- Closes the gear case that turns a rover's arm, and is also the arm's foot.
- Datum: the output axis; z = 0 is the joint with the case, +z toward the deck.
- Case: 90 mm wide, y = −45 to 72, bore 81. M4 threads at (±33, −33) and (±20, 66).
- Bearing 20 × 42 × 12 at z = −14 to −2, with about 0.5 mm of shims behind its outer ring.
- The 20 mm shaft ends at z = 3, with the angle sensor's magnet flush in its end.
- Angle sensor: flange 35 × 2 with six M3 holes on a 28 circle. It sits at z = 4, and its body stands 3 mm further out through a 43 mm hole in the deck.
- The foot lies flat on the deck. Rails below have M6 threads at (±34, 82) and (±34, −55).
- Tipping moment 40 N·m; 1.25 kN on the bearing.
- Grease inside, sand outside. One a year.

One plate does both jobs, which saves a separate foot. It is milled from 6061-T6, with spigot and bearing seat in one set-up, so that the bearing lines up with its partner in the case.

The plate is 90 × 155 × 6 mm and reaches past the case at both ends, so the M6 heads stand clear of it. If the arm tips sideways, two screws hold 40/0.068 = 590 N, or 295 each. The case pulls the plate up by its M4 screws, 22 mm from the M6 ones. With 24 mm of the plate's width to bear it beside each countersink, that is 295 × 22/(24 × 6²/6) = 45 MPa, far under the 275 at which 6061-T6 yields.

Inside, a 3 mm spigot of 80.95 centres it in the case. A 50 mm boss carries the bearing seat, 12.5 deep to leave room for shims. The M4 holes are countersunk, because that face lies on the deck. A pocket 36 across and 2 deep brings the sensor down to 1 mm from the shaft's end.

The part in build123d (millimetres):

```python
"""Yaw base."""

import math
from types import SimpleNamespace as Sizes
from build123d import *

Z = Vector(0, 0, 1)
BOTH = (-1, 1)
PITCH = {2: 0.4, 2.5: 0.45, 3: 0.5, 4: 0.7, 5: 0.8, 6: 1, 6.35: 1.27, 22: 1, 25: 1.5, 25.4: 0.794}
CLEAR = {2: 2.4, 2.5: 2.9, 3: 3.4, 4: 4.5, 5: 5.5, 6: 6.6, 6.35: 6.8}
SLIP = 0.05  # comes off a pilot or shaft that is pushed in by hand
PRESS = 0.01  # a seat that a bearing is pressed into is so much smaller (N7)
LEAD = 0.4  # lead-in chamfer
SHIM = 0.5
BEARINGS = {"626": (6, 19, 6), "688": (8, 16, 5), "696": (6, 15, 5), "6001": (12, 28, 8), "6002": (15, 32, 9), "6004": (20, 42, 12), "6201": (12, 32, 10), "6801": (12, 21, 5),
            "6901": (12, 24, 6), "708": (8, 22, 7), "7001": (12, 28, 8), "7004": (20, 42, 12)}
RAIL_X = 34
BASE_MOTOR = Sizes(d=36, lengths=(32, 57, 10), pilot=(22, 2), shaft=(8, 25), key=(3, 8, 18), screws=(3, 28, 4))
ARM_MOTOR = Sizes(d=26, lengths=(33, 46, 9), pilot=(14, 2), shaft=(6, 20), key=(2, 8, 15), screws=(2.5, 19, 3))
BIG_WORM = Sizes(module=1.5, d=21, length=26, rim=14, far="7001", far_x=-24, near="7004", near_x=30, collar=(26, 9), way=30, motor=BASE_MOTOR, bolts=(4, 19))
SMALL_WORM = Sizes(module=1, d=12, length=18, rim=9, far="708", far_x=-19, near="7001", near_x=21, collar=(17, 7), way=23, motor=ARM_MOTOR, bolts=(3, 14.5))
SHORT_WORM = Sizes(**{**vars(SMALL_WORM), "far_x": -14})
BASE_BOX = Sizes(worm=BIG_WORM, side=1, teeth=50, face=14, half=24, bearing="6004", key=(6, 16), keys=2, lid=4, lid_screw=4, lid_holes=[(-33, -33), (33, -33), (-20, 66), (20, 66)], web=(16, 48),
                 outline=[(-45, -45, 18), (45, -45, 18), (45, 72, 0), (-39, 72, 3), (-45, 20, 20)])
WRIST_BOX = Sizes(worm=SHORT_WORM, side=-1, teeth=30, face=10, half=18, bearing="6901", key=(4, 12), keys=1, lid=3, lid_screw=3, lid_holes=[(23, 5), (-12, -33.5), (12, -34.5)], web=None,
                  outline=[(-15, -39, 3), (12, -39, 8), (18, -43, 3), (32, -43, 0), (32, 6, 2), (10, 20.5, 14), (-20, 20.5, 18), (-25.5, -31, 3)])
LIP = 2
SENSOR_D = 35
SENSOR_BOLTS = 28
WRIST_RIB, WRIST_RIB_H = ((19, 32), (-43, -2)), 0.5  # a rib on another cover; this one has none
BASE_T = 6
BASE_HOLES = [(s * RAIL_X, y) for s in BOTH for y in (82, -55)]


def polar(r, degrees):
    return r * math.cos(math.radians(degrees)), r * math.sin(math.radians(degrees))


def circle_of(d, count, start=45):
    return [polar(d / 2, start + 360 * k / count) for k in range(count)]


def level(z, points):
    return [(x, y, z) for x, y in points]


def frame(at=(0, 0, 0), z=Z, x=None):
    return Location(Plane(origin=at, z_dir=z, x_dir=x))


def outline(corners, plane=Plane.XY):
    """A face through corners (u, v), or (u, v, radius) where they are rounded."""
    points, ends = [Vector(*c[:2]) for c in corners], []
    for k, corner in enumerate(corners):
        here, r = points[k], corner[2] if len(corner) > 2 else 0
        a, b = ((points[n % len(points)] - here).normalized() for n in (k - 1, k + 1))
        half = math.acos(max(-1, min(1, a.dot(b)))) / 2
        ends.append((here + a * r / math.tan(half), here + (a + b).normalized() * (r / math.sin(half) - r), here + b * r / math.tan(half)) if r else (here,))
    edges = []
    for this, following in zip(ends, ends[1:] + ends[:1]):
        if len(this) == 3:
            edges.append(Edge.make_three_point_arc(*this))
        if (following[0] - this[-1]).length > 1e-6:
            edges.append(Edge.make_line(this[-1], following[0]))
    return plane * Face(Wire(edges))


def mirrored(half):
    """The corners of a shape that is symmetric about v, from those at +u."""
    return [*half, *[(-c[0], *c[1:]) for c in reversed(half) if c[0]]]


def stepped(outside, inside=(), start=0, edge=LEAD):
    """Half section of a turned piece from (diameter, length) steps along z, with its outer corners chamfered."""
    def wall(steps):
        points, z = [], start
        for d, length in steps:
            points += [(d / 2, z), (d / 2, z + length)]
            z += length
        return points
    raw = wall(outside) + wall(inside or [(0, sum(length for _, length in outside))])[::-1]
    points, corners = [Vector(*p) for k, p in enumerate(raw) if p != raw[k - 1]], []
    for k, here in enumerate(points):
        a, b = points[k - 1] - here, points[(k + 1) % len(points)] - here
        size = min(edge, a.length / 3, b.length / 3)
        corners += [here + a.normalized() * size, here + b.normalized() * size] if here.X and size > 0.15 and b.cross(a).Z > 0 else [here]
    return outline([(c.X, c.Y) for c in corners], Plane.XZ)


def sink(profile, way, mouths):
    """Cuts a round hole of that (radius, depth) profile from each mouth."""
    tool = Solid.revolve(outline([(0, 0), *profile, *([(0, profile[-1][1])] if profile[-1][0] else [])], Plane.XZ), 360, Axis.Z)
    add([frame(mouth, way) * tool for mouth in mouths], mode=Mode.SUBTRACT)


def drill(d, depth, way, mouths, blind=False, lead=0):
    mouth = [(d / 2 + lead, 0), (d / 2, lead)] if lead else [(d / 2, 0)]
    sink([*mouth, (d / 2, depth), *([(0, depth + 0.3 * d)] if blind else [])], way, mouths)


def tap(m, depth, way, mouths, blind=True):
    core = round(m - PITCH[m], 2) / 2
    floor = depth + 2 * PITCH[m]
    sink([(m / 2, 0), (m / 2, depth), *([(core, depth), (core, floor), (0, floor + 0.6 * core)] if blind else [])], way, mouths)


def countersink(m, depth, way, mouths):
    """Clearance hole for an ISO 10642 head."""
    sink([(1.12 * m, 0), (CLEAR[m] / 2, 1.12 * m - CLEAR[m] / 2), (CLEAR[m] / 2, depth)], way, mouths)


def block(x, y, z, mode=Mode.ADD):
    add(Solid.make_box(x[1] - x[0], y[1] - y[0], z[1] - z[0], Plane((x[0], y[0], z[0]))), mode=mode)


def room_d(box):
    return box.worm.module * (box.teeth + 2) + 3


def inner_face(box):
    """From the wheel's middle to the inner face of each output bearing."""
    return box.half - LIP - BEARINGS[box.bearing][2]


def ring_d(size):
    """A shoulder that touches only a bearing's inner ring."""
    bore, d, _ = BEARINGS[size]
    return math.floor(bore + 0.32 * (d - bore))


def lip_d(size):
    """A shoulder that touches only a bearing's outer ring."""
    return BEARINGS[size][1] - (6 if BEARINGS[size][1] > 30 else 4)


def make_worm_cover(box, shape=None, t=None, ears=(), sensor=True):
    t, seat = t or box.lid, inner_face(box) - box.half
    bore, seat_d, width = BEARINGS[box.bearing]
    with BuildPart() as cover:  # z = 0 lies on the case
        extrude(outline(shape or box.outline), t, dir=Z)
        revolve(stepped([(min(seat_d + 8, room_d(box) - 6), -seat - 3), (room_d(box) - SLIP, 3)], start=seat, edge=0), Axis.Z)
        drill(seat_d - PRESS, width + SHIM, Z, [(0, 0, seat)], lead=LEAD)
        drill(lip_d(box.bearing) if seat_d > 32 else ring_d(box.bearing) + 3, width + 1, Z, [(0, 0, seat)])
        drill(bore + 1, t - seat, Z, [(0, 0, seat)])
        countersink(box.lid_screw, t, -Z, level(t, box.lid_holes))
        if box is WRIST_BOX:
            block(*WRIST_RIB, (t, t + WRIST_RIB_H))
        if sensor:
            tap(3, t + LIP, -Z, level(t, circle_of(SENSOR_BOLTS, 6, 0)), blind=False)
        if t > box.lid:  # the sensor stands as near to its magnet as on a thin cover
            drill(SENSOR_D + 1, t - box.lid, -Z, [(0, 0, t)])
        if ears:
            drill(CLEAR[6], t, Z, level(0, ears))
    return cover.part


ends = [y for _, y in BASE_HOLES]

result = make_worm_cover(BASE_BOX, mirrored([(45, min(ends) - 9, 8), (45, max(ends) + 9, 8)]), BASE_T, BASE_HOLES)
```
